Design the barrel of an electric cylinder, 180 a year. Datum: its rear end face.

The rear bumper stack ends at z = 65. From there a piston, 385 mm long and 75 in diameter, travels 650; a front bumper stack of 50 and a cap spigot of 20 follow. In an overrun at full speed a bumper yields by 9. Guide bands lie 60 to 75 and 202 to 217 above the piston's lower end, and must not cross any opening. A 10 mm wide key on the piston, reaching 40.5 from the axis, stops it turning against 40 N m.

Both end caps are 95 square and held by four M10 screws on a 72 square, reaching up to 24 in; they carry 20.4 kN of pull. Reed switches for a 5 mm T-slot must be adjustable along one side. Air has to leave and enter at both ends through M30 breathers. At rest the screw nut's grease nipple lies at z = 114, on the side opposite the breathers.

Adding up the stack gives the length: 65 + 385 + 650 + 50 + 20 = 1170 mm. The section is constant, so I extrude it in 6063 and have the 76 mm bore drawn to size. The 10.3 mm keyway, two T-slots and four tie holes come with the profile. Behind the keyway 6.5 mm of wall remains.

The bands sweep from z = 125 to 932. Breathers at 35 and 1050 and an M12 grease port at 114 all lie outside that. In an overrun, though, the lower band comes down to 116, and the grease port, with its rounded edge, reaches up to 120.5: the band then crosses it by 4.5 mm, which misses the brief, though 10.5 mm of its width still bear. The port has to face the nipple, so I ask the piston's designer for a lower band only 8 mm wide, from 67 to 75 above the piston's lower end: it then stops at 123, 2.5 mm clear of the port's rounded edge, and even the key's whole side force of 1 kN puts only 1.7 N/mm² on it. Both bands also pass this port and the rear breather when the barrel is slid over the piston. Sharp edges there would cut them, so all three openings are rounded by 0.5 mm in the bore, before the barrel is anodised. Lead-ins of 1.5 mm at both ends let the bands enter without being cut.

The tie holes are tapped M10, 28 mm deep; each thread carries 5.1 kN. At 39.5 mm radius the key presses on the keyway with about 1 kN. At z = 330 the slots' lips are cut away for 36 mm, so a switch drops in without removing a cap. The barrel is anodised all over, bore and keyway too, because the bands and the key slide there and would score bare 6063.

CAD program (CadQuery, mm):

```python
"""Barrel."""

import math

import cadquery as cq

TAP_DRILL = {3: 2.5, 4: 3.3, 5: 4.2, 6: 5, 8: 6.8, 10: 8.5, 12: 10.2}
LOWER_FORK_H = 125
HOUSING_H = 95
COVER_T = 18
BARREL_W, BARREL_R, BARREL_L = 95, 8, 1170
BARREL_BORE, TIE_SQUARE, TIE_THREAD = 76, 72, 28  # four M10 on the 72 square of ISO 15552 size 80
BARREL_LEAD_IN = 1.5  # for the guide bands
SLOT_X, SLOT_MOUTH, SLOT_W, SLOT_LIP, SLOT_DEPTH = 18, 5, 6.4, 1.2, 5
GROOVE_X, GROOVE_W, GROOVE_DEPTH = 33, 4, 2
ENTRY_Z, ENTRY_L, ENTRY_W, ENTRY_DEPTH = 330, 36, 7, 2  # gaps in the slots' lips, where the switches drop in
KEYWAY_W, KEYWAY_TO = 10.3, 41  # also the air's way past the piston
PORTS = (35, 1050)
PORT_D = 30
GREASE_PORT_D = 12
PORT_ROUND = 0.5  # on the openings' edges in the bore, so that they don't cut the guide bands
BLOCK_H = 47
BLOCK_SPIGOT_H = 5.5
RETAINER_T = 9
RETAINER_GAP = 0.5  # under the flange of the screw's bearing retainer
NUT_FLANGE_T = 12
BUMPER_T = 45
STOP_RING_T = 5
SKIRT_DEPTH = 20
STROKE_BELOW = 35
COVER_Z = LOWER_FORK_H
HOUSING_Z = COVER_Z + COVER_T
BLOCK_Z = HOUSING_Z + HOUSING_H
BARREL_Z = BLOCK_Z + BLOCK_H
RETAINER_Z = BARREL_Z + BLOCK_SPIGOT_H + RETAINER_GAP
SCREW_Z = RETAINER_Z + RETAINER_T
PISTON_Z = SCREW_Z + BUMPER_T + STOP_RING_T + STROKE_BELOW
NUT_Z = PISTON_Z + SKIRT_DEPTH
GREASE_Z = NUT_Z - NUT_FLANGE_T / 2


def grid(w, l, y=0):
    return [(sx * w / 2, y + sy * l / 2) for sx, sy in ((1, 1), (-1, 1), (-1, -1), (1, -1))]


TIES = grid(TIE_SQUARE, TIE_SQUARE)

face = -BARREL_W / 2
keyway_y = math.sqrt((BARREL_BORE / 2) ** 2 - (KEYWAY_W / 2) ** 2)  # where the keyway meets the bore

barrel = (
    cq.Workplane("XY")
    .rect(BARREL_W, BARREL_W)
    .extrude(BARREL_L)
    .edges("|Z")
    .fillet(BARREL_R)
)

# bore and keyway
barrel = barrel.cut(
    cq.Workplane("XY")
    .moveTo(-KEYWAY_W / 2, keyway_y)
    .lineTo(-KEYWAY_W / 2, KEYWAY_TO)
    .lineTo(KEYWAY_W / 2, KEYWAY_TO)
    .lineTo(KEYWAY_W / 2, keyway_y)
    .threePointArc((0, -BARREL_BORE / 2), (-KEYWAY_W / 2, keyway_y))
    .close()
    .extrude(BARREL_L)
)
barrel = barrel.cut(cq.Workplane("XY").pushPoints(TIES).circle(TAP_DRILL[10] / 2).extrude(BARREL_L))

# T-slots for the switches
slots = (
    cq.Workplane("XY")
    .pushPoints([(-SLOT_X, face), (SLOT_X, face)])
    .rect(SLOT_MOUTH, 2 * SLOT_DEPTH)
    .extrude(BARREL_L)
)
slot_y = face + (SLOT_LIP + SLOT_DEPTH) / 2
slots = slots.union(
    cq.Workplane("XY")
    .pushPoints([(-SLOT_X, slot_y), (SLOT_X, slot_y)])
    .rect(SLOT_W, SLOT_DEPTH - SLOT_LIP)
    .extrude(BARREL_L)
)
grooves = (
    cq.Workplane("XY")
    .pushPoints([(-GROOVE_X, face), (GROOVE_X, face)])
    .rect(GROOVE_W, 2 * GROOVE_DEPTH)
    .extrude(BARREL_L)
)
barrel = barrel.cut(slots).cut(grooves)

# lead-in at both ends of the bore
lead_in = (
    cq.Workplane("YZ")
    .polyline([
        (0, 0),
        (BARREL_BORE / 2 + BARREL_LEAD_IN, 0),
        (BARREL_BORE / 2 - 1, BARREL_LEAD_IN + 1),
        (0, BARREL_LEAD_IN + 1),
    ])
    .close()
    .revolve(360, (0, 0), (0, 1))
)
barrel = barrel.cut(lead_in).cut(lead_in.mirror("XY", (0, 0, BARREL_L / 2)))

# tie threads
threads = cq.Workplane("XY").pushPoints(TIES).circle(10 / 2).extrude(TIE_THREAD)
barrel = barrel.cut(threads).cut(threads.translate((0, 0, BARREL_L - TIE_THREAD)))

# ports
barrel = barrel.cut(
    cq.Workplane("YZ").pushPoints([(0, z) for z in PORTS]).circle(PORT_D / 2).extrude(BARREL_W / 2)
)
barrel = barrel.cut(
    cq.Workplane("YZ").center(0, GREASE_Z - BARREL_Z).circle(GREASE_PORT_D / 2).extrude(-BARREL_W / 2)
)
barrel = (
    barrel.edges()
    .filter(lambda e: abs(e.Center().y) < 1 and BARREL_BORE / 2 - 4 < abs(e.Center().x) < BARREL_BORE / 2)
    .fillet(PORT_ROUND)
)

# switch entries
barrel = barrel.cut(
    cq.Workplane("XZ", origin=(0, face, 0))
    .pushPoints([(-SLOT_X, ENTRY_Z), (SLOT_X, ENTRY_Z)])
    .slot2D(ENTRY_L, ENTRY_W, 90)
    .extrude(-ENTRY_DEPTH)
)

result = barrel
```
